This piece brings light from one backplane LED to the front of a drive tray. Datum: tray's front middle; x right, y rearward, z up.

The LED faces forward at x 36.55, y 124.3, z -1.95. The light must show in a window, 2.2 wide and 2.8 high, at x 32.6, z 4.2, entered blind from behind. A land below the window, z 2.8 at y 1.5 and sloping down at 45 degrees to z 1.3 at y 3, can stop the piece going forward. On the way it passes a gap at y 16.4 to 17.2, x 30.8 to 35. From y 22 it lies in a channel, x 35.2 to 37.3, under a ledge at z -0.4. A second light guide runs 2.25 mm lower, its top at z -3.5; its support block at y 28 to 29.2 offers a rest at z -3.08. A holder at y 115.2 to 118 has a hole 1.4 wide and 1.5 high. Scars must not dim the light. UL 94 V-0; 500,000 a year.

Clear polycarbonate V0 meets the fire class and moulds well in a polished tool. The section is 1.3 by 1.4 mm, which fits the holder's hole with 0.05 mm all round. The pipe ends 0.9 mm from the LED.

The path has to move 3.95 mm sideways and 6.15 mm down. It drops between y 6 and 17, then jogs outward at 45 degrees, with 6 mm bend radii to keep the turns gentle. The front flares to a lens, 2 by 2.6 mm, with 0.2 mm chamfers that help it find the window.

A small stop behind the lens meets the land, and a block just before the holder stops rearward movement. A spacer at y 28 fills the channel's width and rests on the lower guide's block, which steadies the long front end during assembly. The gate enters a lug under the middle, so its scar stays off the reflecting wall.

The model, in FreeCAD:

```python
"""Upper pipe."""

import FreeCAD as App
import Part
from FreeCAD import Vector

BAY = 35.2                                  # the channel's inner side
T = 0.8
LEDGE = 39
PLAY = 0.15
WALL = 1.2
SNUG = 0.05                                                         # play between the spacer and the channel's inner side
PIPE_W, PIPE_H, PIPE_X, PIPE_END = 1.3, 1.4, 36.55, 123.4
LENS_X, LENS_Z, LENS_W, LENS_H, LENS_Y = 32.6, 4.2, 2, 2.6, 1.5     # the lens: its middle, size and length
LAND_Z = LENS_Z - LENS_H / 2 - 0.1                                  # top of the land below the window
PIPES_Z = (-LENS_Z, -1.95)
JOG_Y, RISE_Y, PIPE_R = 21.8, (6, 17), 6
PIPE_PLAN = [(LENS_X, LENS_Y), (LENS_X, JOG_Y - PIPE_X + LENS_X), (PIPE_X, JOG_Y), (PIPE_X, PIPE_END)]
GATE_Y, GATE_LUGS = 62, (1.4, 0.6)                                  # the lug under each pipe that takes its gate
SPACER_Y = 28                                                       # a block on each pipe locates it at the channel's front
LENS_CHAMFER = 0.2
RETAINER_Y = (115.2, 118)


def strip(points, width):
    """A strip along a middle line that jogs to the right and runs on parallel, with rounded bends."""
    a, b, c, d = (Vector(x, y, 0) for x, y in points)
    half = width / 2
    run, jog = (b - a).normalize(), (c - b).normalize()
    left = Vector(-run.y, run.x, 0)
    side = left * half
    miter = (run - jog) * (half / (run - jog).dot(left))
    outline = [a - side, b - miter, c - miter, d - side, d + side, c + miter, b + miter, a + side]
    face = Part.Face(Part.makePolygon(outline + outline[:1]))
    solid = face.translated(Vector(0, 0, -LEDGE)).extrude(Vector(0, 0, 2 * LEDGE))
    for corner, r in (
        (b - miter, PIPE_R - half),
        (c - miter, PIPE_R + half),
        (c + miter, PIPE_R - half),
        (b + miter, PIPE_R + half),
    ):
        vertex = Part.Vertex(corner)
        solid = solid.makeFillet(r, [e for e in solid.Edges if e.distToShape(vertex)[0] < 1e-5])
    return solid


def pipe_rise(z_lens, z_rail):
    """A pipe's middle line from the side, (y, z)."""
    return [(LENS_Y, z_lens), (RISE_Y[0], z_lens), (RISE_Y[1], z_rail), (PIPE_END, z_rail)]


def section(width, height, r, y, z):
    """A rounded rectangle across the lens's axis."""
    u, v = width / 2 - r, height / 2 - r
    centres = [(u, v), (-u, v), (-u, -v), (u, -v)]
    arcs = [
        Part.makeCircle(r, Vector(cx, cy, 0), Vector(0, 0, 1), 90 * i, 90 * (i + 1))
        for i, (cx, cy) in enumerate(centres)
    ]
    edges = []
    for arc, following in zip(arcs, arcs[1:] + arcs[:1]):
        edges += [arc, Part.makeLine(arc.Vertexes[-1].Point, following.Vertexes[0].Point)]
    wire = Part.Wire(edges)
    wire.Placement = App.Placement(Vector(LENS_X, y, z), App.Rotation(Vector(1, 0, 0), 90))
    return wire


z_lens = LENS_Z
z_rail = PIPES_Z[1]
gate_lug = GATE_LUGS[1]
spacer_z = (sum(PIPES_Z) / 2, -T / 2 - PLAY)

plan = strip(PIPE_PLAN, PIPE_W)
rise = strip(pipe_rise(z_lens, z_rail), PIPE_H).rotated(Vector(0, 0, 0), Vector(1, 1, 1), 120)
pipe = plan.common(rise)

# lens, flared from the pipe
flare_y = RISE_Y[0] - 1
narrow = section(PIPE_W - 0.1, PIPE_H - 0.1, 0.2, flare_y, z_lens)
wide = section(LENS_W, LENS_H, 0.5, LENS_Y, z_lens)
flare = Part.makeLoft([narrow, wide], True)
lens = Part.Face(wide).extrude(Vector(0, -LENS_Y, 0))
front = min(lens.Faces, key=lambda f: f.CenterOfMass.y)
lens = lens.makeChamfer(LENS_CHAMFER, front.Edges)

# stops on the land's slope and before the holder
stop = [(0, 0.8), (0, 0), (0.6, -0.6), (1.2, -0.6), (1.2, 0.8)]
outline = [Vector(LENS_X - PIPE_W / 2 + 0.1, LENS_Y + y, LAND_Z + z) for y, z in stop]
land_stop = Part.Face(Part.makePolygon(outline + outline[:1])).extrude(Vector(PIPE_W - 0.2, 0, 0))
holder_stop = Part.makeBox(
    PIPE_W, 1.5, 1.2,
    Vector(PIPE_X - PIPE_W / 2, RETAINER_Y[0] - 0.85 - 1.5 / 2, z_rail + PIPE_H / 2 - 1.2 / 2),
)

# lug that keeps the gate's scar off the reflecting wall
lug = Part.makeBox(
    PIPE_W, PIPE_W, gate_lug,
    Vector(PIPE_X - PIPE_W / 2, GATE_Y - PIPE_W / 2, z_rail - PIPE_H / 2 - gate_lug),
)

# spacer between the channel's walls; the two, one on the other, fill the room from its floor to the ledge
spacer = Part.makeBox(
    PIPE_X + PIPE_W / 2 - BAY - SNUG, WALL, spacer_z[1] - spacer_z[0],
    Vector(BAY + SNUG, SPACER_Y, spacer_z[0]),
)
along_y = [e for e in spacer.Edges if abs(e.tangentAt(e.FirstParameter).y) > 0.99]
spacer = spacer.makeFillet(0.3, along_y)

result = pipe.multiFuse([lens, flare, land_stop, holder_stop, lug, spacer]).removeSplitter()
Part.show(result)
```
